- 100 a year, for a field robot with four driven wheels.
- The piece couples a hub gearbox to a standard wheel rim.
- Datum: the gearbox's output face, on the axle; z toward the rim.
- Gearbox: flange 90 across, pilot 40 × 4 long, six M8 threads on 68.
- Rim: steel disc 3 mm thick, bore 50, four holes for M10 on 100. Its seat must lie at z 18, so that the tyre stands under the steering axis. The disc is flat out to 132 across and covers everything between its bore and that. Wheel bolts go in from the rim's side.
- Torque up to 180 N m, both ways; wheel load 2.5 kN.
- Mud, water and fertiliser.

The two bolt circles do not match, so the piece is a thick disc with both. I turn it from 6061-T6 bar, then drill and tap the circles on the mill, and anodise it.

The rim's seat fixes the disc at 18 mm. The gearbox screws, on 68, lie under the rim, so their heads have to be sunk: counterbores 14 mm across and 9 deep hide an M8 head and leave 9 mm under it. At 180 N m each of the six carries 180 / 0.034 / 6 = 0.88 kN by friction.

The wheel bolts screw into M10 threads through the full 18 mm, since nuts behind would foul the gearbox. Outside diameter is 126, with 8 mm of metal beyond those threads and still within the rim's flat.

A boss of 49.9 mm, 12 high, centres the rim, so the bolts only clamp. On the other face a 40 mm recess, 5 deep, takes the gearbox's pilot with 1 mm to spare. A 20 mm bore runs through the middle.

The part in FreeCAD (millimetres):

```python
"""Wheel adapter."""

import math
import FreeCAD as App
import Part
from FreeCAD import Vector

CLEAR = {3: 3.4, 4: 4.5, 5: 5.5, 6: 6.6, 8: 9, 10: 11}  # ISO 273 medium
EDGE = 0.5  # lead-in chamfer
HUB_OUT_PCD = 68
HUB_OUT_PILOT = 40
ADAPTER_D, ADAPTER_T, ADAPTER_SINK, RIM_BORE, RIM_BOSS, WHEEL_PCD = 126, 18, (14, 9), 50, 12, 100  # behind the rim


def ring(across, count, start=0):
    """Points evenly spaced on a circle."""
    return [(across / 2 * math.cos(a), across / 2 * math.sin(a)) for a in (math.radians(start + 360 * k / count) for k in range(count))]


def lathe(profile):
    """A solid of revolution about z from (radius, z) corners."""
    points = [Vector(r, 0, z) for r, z in profile]
    face = Part.Face(Part.makePolygon(points + points[:1]))
    return face.revolve(Vector(0, 0, 0), Vector(0, 0, 1), 360)


def bored(d, depth, lead=EDGE):
    """A bore with a lead-in, down from z = 0."""
    return lathe([(0, 0), (d / 2 + lead, 0), (d / 2, -lead), (d / 2, -depth), (0, -depth)])


ADAPTER_SCREWS, WHEEL_BOLTS = ring(HUB_OUT_PCD, 6), ring(WHEEL_PCD, 4, 45)
ADAPTER_RECESS, ADAPTER_BORE = 5, 20


def adapter_profile():
    rim, boss, top = ADAPTER_D / 2, (RIM_BORE - 0.1) / 2, ADAPTER_T + RIM_BOSS
    return [(rim - 1, 0), (rim, 1), (rim, ADAPTER_T - 1), (rim - 1, ADAPTER_T), (boss, ADAPTER_T), (boss, top - 2), (boss - 2, top)]


part = lathe([(0, 0), *adapter_profile(), (0, ADAPTER_T + RIM_BOSS)])
part = part.cut(bored(HUB_OUT_PILOT, ADAPTER_RECESS).rotated(Vector(0, 0, 0), Vector(1, 0, 0), 180))
part = part.cut(Part.makeCylinder(ADAPTER_BORE / 2, ADAPTER_T + RIM_BOSS + 2, Vector(0, 0, -1)))
for x, y in ADAPTER_SCREWS:
    part = part.cut(Part.makeCylinder(CLEAR[8] / 2, ADAPTER_T + 2, Vector(x, y, -1)))
    part = part.cut(Part.makeCylinder(ADAPTER_SINK[0] / 2, ADAPTER_SINK[1] + 1, Vector(x, y, ADAPTER_T - ADAPTER_SINK[1])))
for x, y in WHEEL_BOLTS:
    part = part.cut(Part.makeCylinder(10 / 2, ADAPTER_T + 2, Vector(x, y, -1)))  # M10

result = part
Part.show(result)
```
